At the foot of each sloping leg of a rover, one piece joins the leg, a wheel motor and a worm reducer. Measured from the reducer's face along the common axis: the reducer has a 60 mm square flange with a recess 38.1 mm across and 2 deep and four M5 threads on a 47.14 mm square; the motor, 42 mm across and 135 long, points away up the leg, with a 25 mm pilot, four M4 threads on a 35 mm circle and an 8 mm shaft 22 long that must enter the reducer by at least 14; and the leg, a tube 50 mm outside and 47 inside, ends 40 mm away. The joint carries 90 N m of bending and 50 N m of twist, and dew must drain out. Four a year are needed.

Motor and reducer have to share one axis, so this is a turned part in 6061, with spigot and motor pilot cut in one set-up. The flange is 6 mm thick, which lets the shaft reach 16 mm into the reducer. It is then squared to 60 mm. The motor's screws go in from the reducer's side, so their heads are sunk in 4.2 mm counterbores. That depth is from the spigot's end and leaves 2.6 mm under the flange's face, so the screws must have button heads (ISO 7380, 2.2 mm high): cap heads of 4 mm would foul the reducer.

Behind the flange the bore is 45 mm, to clear the motor, and then 50.2 mm for 40 mm of leg. Outside, the body narrows from 61 mm to 51, because the heads of the flange screws would foul the full diameter. In this neck 90 N m makes about 18 MPa.

At the mouth a band of 61 mm gives 5.4 mm of wall for four M5 threads. Dog-point screws there pin the leg; the twist puts 50 / (4 × 0.025) = 500 N on each. A 4 mm hole beside the flange is the drain.

CAD program (CadQuery, mm):

```python
"""Motor mount. z = 0 is the spigot's end, 1.6 inside the reducer's face; z runs up the leg, and -x is the underside."""

import cadquery as cq

CLEAR = {4: 4.5, 5: 5.5}  # clearance holes of metric threads
EDGE = 0.5  # chamfer on turned edges
SLIP = 0.03  # off a shaft that slides into its hub

INPUT_FLANGE = 60
INPUT_HOLES = 47.14
INPUT_PILOT = 38.1
INPUT_SPIGOT = 1.6
MOTOR_D, MOTOR_PILOT, MOTOR_HOLES = 42, 25, 35  # the wheel's planetary gearmotor
LEG_D = 50
MOUNT_FLANGE, MOUNT_D, MOUNT_LENGTH, MOUNT_WALL, MOUNT_SOCKET = 78, 61, 82, 6, 40
MOUNT_BAND, MOUNT_RAMP = 16, 4  # the raised band at the mouth takes the leg screws' threads
MOUNT_SLEEVE, MOUNT_NECK = 55, 51  # the neck clears the flange screws' heads
MOUNT_BACK = INPUT_SPIGOT + MOUNT_WALL
MOUNT_COUNTERBORE = (8, 4.2)  # it sinks the motor screws' heads under the flange's face

spigot_r = (INPUT_PILOT - SLIP) / 2
flange_r = MOUNT_FLANGE / 2
pilot_r = MOTOR_PILOT / 2
motor_r = (MOTOR_D + 3) / 2
socket_r = (LEG_D + 0.2) / 2
socket_z = MOUNT_LENGTH - MOUNT_SOCKET
band_z = MOUNT_LENGTH - MOUNT_BAND
sleeve_z = MOUNT_LENGTH - MOUNT_SOCKET - 2

outside = [
    (spigot_r - EDGE, 0),
    (spigot_r, EDGE),
    (spigot_r, INPUT_SPIGOT),
    (flange_r - EDGE, INPUT_SPIGOT),
    (flange_r, INPUT_SPIGOT + EDGE),
    (flange_r, MOUNT_BACK - EDGE),
    (flange_r - EDGE, MOUNT_BACK),
    (MOUNT_NECK / 2, MOUNT_BACK),
    (MOUNT_NECK / 2, sleeve_z - MOUNT_RAMP),
    (MOUNT_SLEEVE / 2, sleeve_z),
    (MOUNT_SLEEVE / 2, band_z - MOUNT_RAMP),
    (MOUNT_D / 2, band_z),
    (MOUNT_D / 2, MOUNT_LENGTH - EDGE),
    (MOUNT_D / 2 - EDGE, MOUNT_LENGTH),
]
inside = [
    (pilot_r + EDGE, 0),
    (pilot_r, EDGE),
    (pilot_r, MOUNT_BACK - EDGE),
    (pilot_r + EDGE, MOUNT_BACK),
    (motor_r, MOUNT_BACK),
    (motor_r, socket_z - EDGE),
    (motor_r + EDGE, socket_z),
    (socket_r, socket_z),
    (socket_r, MOUNT_LENGTH - EDGE),
    (socket_r + EDGE, MOUNT_LENGTH),
]

mount = cq.Workplane("XZ").polyline(outside + inside[::-1]).close().revolve(360, (0, 0, 0), (0, 1, 0))

# the flange is squared to the reducer's
mount = mount.cut(
    cq.Workplane("XY").circle(MOUNT_FLANGE).rect(INPUT_FLANGE, INPUT_FLANGE).extrude(MOUNT_BACK)
)

# motor screws, with their counterbores, and flange screws
motor_holes = cq.Workplane("XY").polarArray(MOTOR_HOLES / 2, 45, 360, 4)
mount = (
    mount
    .cut(motor_holes.circle(MOUNT_COUNTERBORE[0] / 2).extrude(MOUNT_COUNTERBORE[1]))
    .cut(
        cq.Workplane("XY")
        .polarArray(MOTOR_HOLES / 2, 45, 360, 4)
        .circle(CLEAR[4] / 2)
        .extrude(MOUNT_BACK)
    )
    .cut(
        cq.Workplane("XY")
        .rarray(INPUT_HOLES, INPUT_HOLES, 2, 2)
        .circle(CLEAR[5] / 2)
        .extrude(MOUNT_BACK)
    )
)

# M5 leg screws, through the band on four sides
for plane in ("YZ", "XZ"):
    mount = mount.cut(
        cq.Workplane(plane, origin=(0, 0, MOUNT_LENGTH - MOUNT_BAND / 2))
        .circle(5 / 2)
        .extrude(MOUNT_D, both=True)
    )

# on the underside: the leg breathes and sheds its dew here
mount = mount.cut(
    cq.Workplane("YZ", origin=(-MOUNT_NECK / 2, 0, MOUNT_BACK + 4)).circle(4 / 2).extrude(6)
)

result = mount
```
